A bench-top screw feeder, 308 mm wide and 260 mm deep, needs a cover that is lifted to refill it and shows the stock when shut; 300 a year. From the cover's lower edge, the hopper inside stands 21 mm up. Two hinges on the rear have pairs of M3 screws 22 mm apart, centred 95 mm to each side of the middle and 12 mm up, and together hold 1.6 N m. Flat end plates, 1.5 mm thick, close both sides flush with the case, and a 2 mm clear pane, 214 mm wide, is glued inside.

Between the end plates the cover has one profile, so it is a single 1.5 mm steel sheet, 305 mm wide: rear wall, top and front. The rear corner is folded. The front is rolled to a 36 mm outside radius, which gives a soft edge and lets the pane follow in one bend. The roll alone gives no hold to lift by: it faces up and forward, and the front is flush with the case over a gap of 2 mm, too narrow for a finger. So there is a lip at the middle of the front's lower edge: a 1.5 mm steel strip, 80 mm wide, that stands out 12 mm, with rounded corners, welded on along with the end plates.

The cover is 46 mm high. With sheet and pane taken off, 21.5 mm stay free above the hopper. The opening is 190 mm wide and runs from the rolled front over the top to 130 mm back, so the stock is seen both from a chair and from above. The pane laps it by 12 mm at each side.

The sheet weighs about 0.9 kg with its centre some 100 mm from the hinges, or 0.88 N m. That leaves nearly half of the hinges' hold for end plates, pane and lip; the lip, 11 g at 270 mm, takes 0.03 N m of it. Four holes in the rear wall take pressed-in M3 nuts. It is coated after the end plates and the lip are welded on.

The model, in build123d:

```python
"""Feeder lid."""

import math
from build123d import *

def grid(across, along):
    return [(a, b) for a in across for b in along]


def pair(size):
    return (-size / 2, size / 2)


def shifted(points, a=0, b=0):
    return [(p + a, q + b) for p, q in points]


CLINCH_HOLE = {3: 4.2, 4: 5.4}
SHEET, BEND = 1.5, 1.5  # steel sheet and its inside bend radius
FEEDER = (308, 260, 227)
LID_GAP = 2
LID_H = 46
LID_R = 36
LID_WINDOW = 190
LID_WINDOW_Y = (3, 130)
LIP, LIP_R = (80, 12), 4  # a welded strip to lift by: width, reach; corner radius
HINGE_X, HINGE_SCREWS = pair(190), grid(pair(22), (13,))
WAYS = {"+X": (1, 0, 0), "-X": (-1, 0, 0), "+Y": (0, 1, 0), "-Y": (0, -1, 0), "+Z": (0, 0, 1), "-Z": (0, 0, -1)}
CUT = Mode.SUBTRACT
HANGING = (Align.CENTER, Align.CENTER, Align.MAX)


def spots(face, level, points):
    """Places on a face, each with z pointing out of it."""
    k = "XYZ".index(face[1])
    return [Plane((*p[:k], level, *p[k:]), x_dir=(0, 1, 0) if k == 0 else (1, 0, 0), z_dir=WAYS[face]).location for p in points]


def holes(face, level, points, d, depth, lead_in=0):
    with Locations(*spots(face, level, points)):
        Cylinder(d / 2, depth, align=HANGING, mode=CUT)
        if lead_in:
            Cone(d / 2, d / 2 + lead_in, lead_in, align=HANGING, mode=CUT)


def outline(points, radius=0):
    """A polygon; a third number at a corner, or radius, rounds it."""
    corners, ends, edges = [Vector(*p[:2]) for p in points], [], []
    for k, corner in enumerate(corners):
        r = points[k][2] if len(points[k]) > 2 else radius
        back, on = (corners[k - 1] - corner).normalized(), (corners[(k + 1) % len(corners)] - corner).normalized()
        half = math.acos(max(-1, min(1, back.dot(on)))) / 2
        reach = r / math.tan(half)
        ends.append((corner + back * reach, r and corner + (back + on).normalized() * (r / math.sin(half) - r), corner + on * reach))
    for (start, middle, end), following in zip(ends, ends[1:] + ends[:1]):
        if middle:
            edges.append(Edge.make_three_point_arc(start, middle, end))
        if (following[0] - end).length > 1e-6:
            edges.append(Edge.make_line(end, following[0]))
    return Face(Wire(edges))


def frame(a, b, radius=0):
    return outline([(a[0], b[0]), (a[1], b[0]), (a[1], b[1]), (a[0], b[1])], radius)


def folded(line, t=SHEET, radius=BEND):
    """The section of a folded sheet that lies to the left of the line; a third number at a corner is its inside radius."""
    corners, near, far = [Vector(*p[:2]) for p in line], [], []
    ways = [(b - a).normalized() for a, b in zip(corners, corners[1:])]
    for point, corner, a, b in zip(line, corners, ways[:1] + ways, ways + ways[-1:]):
        other = corner + Vector(-a.Y - b.Y, a.X + b.X) * (t / (1 + a.dot(b)))
        turn, r = a.cross(b).Z, point[2] if len(point) > 2 else radius
        near.append((corner.X, corner.Y, 0 if abs(turn) < 1e-9 else r + t * (turn > 0)))
        far.append((other.X, other.Y, 0 if abs(turn) < 1e-9 else r + t * (turn < 0)))
    return outline(near + far[::-1])


def prism(axis, span, sections, mode=Mode.ADD, at=Location()):
    """Extrudes one or more sections along an axis."""
    plane = {"X": Plane.YZ.offset(span[0]), "Y": Plane.XZ.offset(-span[0]), "Z": Plane.XY.offset(span[0])}[axis]
    way = Plane(at).from_local_coords(Vector(WAYS["+" + axis])) - at.position
    extrude([at * (plane * s) for s in (sections if isinstance(sections, list) else [sections])], amount=span[1] - span[0], dir=way, mode=mode)


HINGE_HOLES = [s for x in HINGE_X for s in shifted(HINGE_SCREWS, x)]


def lid_line(inset=0):
    return [(FEEDER[1] - inset, 0), (FEEDER[1] - inset, LID_H - inset), (inset, LID_H - inset, LID_R - SHEET - inset), (inset, 0)]


def lid_opening():
    """The window runs from the rolled front over the top; its lower edge is square to the sheet."""
    centre = (LID_R, LID_H - LID_R)
    tilt = Pos(0, *centre) * Rot(90 - 15, 0, 0)
    prism("Z", (LID_R - 12, LID_R + 5), frame(pair(LID_WINDOW), (0, 26), 10), CUT, tilt)
    prism("Z", (centre[1] + 20, LID_H + 1), frame(pair(LID_WINDOW), (-20, LID_WINDOW_Y[1]), 10), CUT)


with BuildPart() as p:
    prism("X", pair(FEEDER[0] - 2 * SHEET), folded(lid_line()))
    prism("Z", (0, SHEET), outline([(-LIP[0] / 2, -LIP[1], LIP_R), (LIP[0] / 2, -LIP[1], LIP_R), (LIP[0] / 2, 0), (-LIP[0] / 2, 0)]))
    lid_opening()
    holes("+Y", FEEDER[1], shifted(HINGE_HOLES, 0, -LID_GAP / 2), CLINCH_HOLE[3], SHEET)

result = p.part
```
